This valve member meters air from a 1.0 MPa supply into a regulator's outlet, and its opening force must not change with the supply. It rises against a fixed seat edge of 12 mm bore with a bonded rubber ring, 16.4 x 9 mm and 1.5 mm thick; with heights from the ring's top face, a 4.2 mm guide hole lies at 18.8 to 21.4, and a conical relief seat, pushing it down by up to 2.5 mm, rests on its top end near 25 and may tilt. Below, it slides in a blind cup of 12 mm bore, from −6.1 to −16.1, which its draft widens to 12.18 mm at −6.6, with a 9.5x1.5 O-ring, over a return spring 6.6 mm across of 21 to 28 N. We need 100,000 a year.

If the supply acted on the 12 mm seat alone, it would add 113 N. I make the lower end a piston in the 12 mm cup, equal to the seat, and connect the cup with the outlet by a 2 mm drilling and a 1.5 mm cross hole above the rubber. The supply then pushes almost equally up and down; the cup's draft leaves about 3 N of the 113 N.

Guide, piston and O-ring groove must run true to each other, so the part is turned from free-cutting brass. The piston has 0.17 to 0.24 mm of play a side, and a 9.5 mm groove floor squeezes the ring by 12 to 14%, as the cup is 12.14 mm wide at the ring with the valve shut and 12.09 mm at full stroke.

The stem is 6 mm thick through the seat, which leaves 85 mm² for air, and 4 mm in the guide. It ends in a ball of 2 mm radius, so the relief seat closes on it at any tilt. A 7 mm hollow from below houses the return spring, and a 17 mm flange backs the rubber.

CAD program (FreeCAD, mm):

```python
"""Poppet."""

from math import radians, sqrt, tan

import FreeCAD as App
import Part
from FreeCAD import Vector

DIAPHRAGM_Z = 12
SEAT_BORE = 12
POPPET_Z, POPPET_D, POPPET_HUB, FACE_T, POPPET_GROOVE, POPPET_HOLLOW, GLAND_D = -13.9, 17, 9, 1.5, -9.7, -4.2, 9.5


def slope(degrees):
    return tan(radians(degrees))


def spin(*points):
    """Revolves an outline of (radius, height) about the Z axis."""
    outline = Part.makePolygon([Vector(r, 0, z) for r, z in points + points[:1]])
    return Part.Face(outline).revolve(Vector(0, 0, 0), Vector(0, 0, 1), 360)


def drill(d, depth, origin, direction):
    """A drilled hole with its point, from origin along direction."""
    hole = Part.makeCylinder(d / 2, depth + 1, origin - direction, direction)
    point = Part.makeCone(d / 2, 0, d / 2 / slope(59), origin + direction * depth, direction)
    return hole.fuse(point)


ball, piston = DIAPHRAGM_Z - 0.2 - 2 * sqrt(2) - POPPET_Z, SEAT_BORE / 2 - 0.15
poppet = spin((0, ball), (2, ball), (2, 18), (3, 17), (3, 0), (POPPET_HUB / 2, 0), (POPPET_HUB / 2, -FACE_T), (POPPET_D / 2, -FACE_T), (POPPET_D / 2, -3.2),
              (piston, -3.2), (piston, POPPET_GROOVE + 2), (GLAND_D / 2, POPPET_GROOVE + 2), (GLAND_D / 2, POPPET_GROOVE), (piston, POPPET_GROOVE), (piston, -11.3), (piston - 0.4, -11.7),
              (3.5, -11.7), (3.5, POPPET_HOLLOW), (0, POPPET_HOLLOW))
# a ball end seals in the relief seat however that tilts
poppet = poppet.fuse(Part.makeSphere(2, Vector(0, 0, ball), Vector(0, 0, 1), 0, 90, 360))
poppet = poppet.cut(drill(2, 8.2, Vector(0, 0, POPPET_HOLLOW), Vector(0, 0, 1)))  # balance drilling
poppet = poppet.cut(Part.makeCylinder(1.5 / 2, 8, Vector(-4, 0, 3), Vector(1, 0, 0)))

result = poppet.removeSplitter()
Part.show(result)
```
